A feed grab closes like two cupped hands. This part is the end wall of one such shell. Coordinates are from the pivot, with the shell shut: x toward the other shell, y up.

- Pivot: a welded-in boss of 48.5 mm diameter.
- Curved floor sheet, set against the wall's inner face. Its outside runs level at y = −566, then from x = 422 up an arc of 466 mm radius about (422, −100) to (31, −354), and over a small bend to (33, −209).
- From there the long side of an 80 × 40 mm cross tube leads up and back at 145°.
- The shells meet at x = 560.
- A replaceable cutting strip, 45 × 530 × 5 mm, lies outside with its edge at x = 559.5. It has four M6 bolts at x = 528.5, y = −511, −371, −231 and −91.

The lower corner may meet 5 kN when a stone holds this shell alone. Wet, acid silage. 300 a year.

The wall is flat and its load lies in its own plane, so a laser-cut plate does the whole job. I use 304 for the acid, 5 mm thick, which also gives the strip's bolts a firm seat.

The lower and rear edge follows the floor sheet's outside exactly. The sheet can then be set against the wall and welded along the line, with no separate gauge for the curve. Behind the sheet the edge follows the tube and runs up to a round eye of 48 mm radius. Its hole is 48.8 mm, so the boss slips in for welding.

Along the strip the front edge stands back to x = 544.5. The hardened edge thus leads by 15 mm and cuts first. The wall follows beside the slit, on its inner side, so its own square 5 mm edge still has to push through feed that the strip has cut free on one side. The four bolt holes are 6.6 mm. The upper edge rises gently from the eye and drops at the front corner.

The part in build123d (millimetres):

```python
"""Cheek."""

import math
from build123d import *

Z = (0, 0, 1)


def sin(angle):
    return math.sin(math.radians(angle))


def cos(angle):
    return math.cos(math.radians(angle))


CLEAR = {3: 3.4, 4: 4.5, 5: 5.5, 6: 6.6, 8: 9, 10: 11, 12: 13.5, 16: 17.5, 20: 21}


def holes(points, d):
    """Through holes along z."""
    with Locations(*points):
        Cylinder(d / 2, 2000, mode=Mode.SUBTRACT)


PIVOT_Y = 560
SHELL_CHEEK_T = 5
BACK_CENTRE, BACK_R, BACK_SWEEP = (422, -100), 466, 57
CROWN_R, CROWN_SWEEP, CROWN_FLAT, SKIN_STRAIGHT, SKIN_TOE = 60, 41, 100, 6, 96
MOUTH, BROW, NAPE, EYE_R = PIVOT_Y - 0.5, [(504, 36), (100, 2)], 145, 48  # the closing edge; the cheek's upper edge; heading of the back tube
BACK_TUBE = (80, 40, 3)
PIVOT_BOSS = (48.5, 40, 5)
KNIFE = (45, 530, 5)
KNIFE_LEAD, KNIFE_SCREWS = 15, [(-31, y) for y in (-210, -70, 70, 210)]  # the knife stands out ahead of its cheek


def along(point, heading, run):
    return point[0] + run * cos(heading), point[1] + run * sin(heading)


def skin_path(depth):
    """Points of the skin, from its toe to the back tube, at a depth below its outside."""
    heading = 180 - BACK_SWEEP
    keel = along(BACK_CENTRE, 270, BACK_R - depth)
    back_end = along(BACK_CENTRE, heading + 90, BACK_R - depth)
    crown = along(back_end, heading, SKIN_STRAIGHT)
    crown_end = along(along(crown, heading - 90, CROWN_R - depth), heading + 90 - CROWN_SWEEP, CROWN_R - depth)
    return along(keel, 0, SKIN_TOE), keel, back_end, crown, crown_end, along(crown_end, heading - CROWN_SWEEP, CROWN_FLAT)


def draw_skin(depth):
    toe, keel, back_end, crown, crown_end, top = skin_path(depth)
    Line(toe, keel)
    RadiusArc(keel, back_end, BACK_R - depth)
    Line(back_end, crown)
    RadiusArc(crown, crown_end, CROWN_R - depth)
    Line(crown_end, top)
    return toe, top


KEEL = skin_path(0)[0][1]


def cheek_outline():
    with BuildSketch() as cheek:
        with BuildLine():
            toe, top = draw_skin(0)
            nape = along(top, NAPE, BACK_TUBE[0] - 4)
            Polyline(top, nape, (-EYE_R + 4, -10), (0, 20), BROW[1], BROW[0], (MOUTH, -15), (MOUTH, KEEL + KNIFE[1]), (MOUTH - KNIFE_LEAD, KEEL + KNIFE[1]), (MOUTH - KNIFE_LEAD, KEEL), toe)
        make_face()
        Circle(EYE_R)
    return cheek.sketch


def cut_cheek_holes():
    holes([(0, 0)], PIVOT_BOSS[0] + 0.3)
    holes([(MOUTH + x, KEEL + KNIFE[1] / 2 + y) for x, y in KNIFE_SCREWS], CLEAR[6])


with BuildPart() as cheek:
    extrude(cheek_outline(), SHELL_CHEEK_T, dir=Z)
    cut_cheek_holes()

result = cheek.part
```
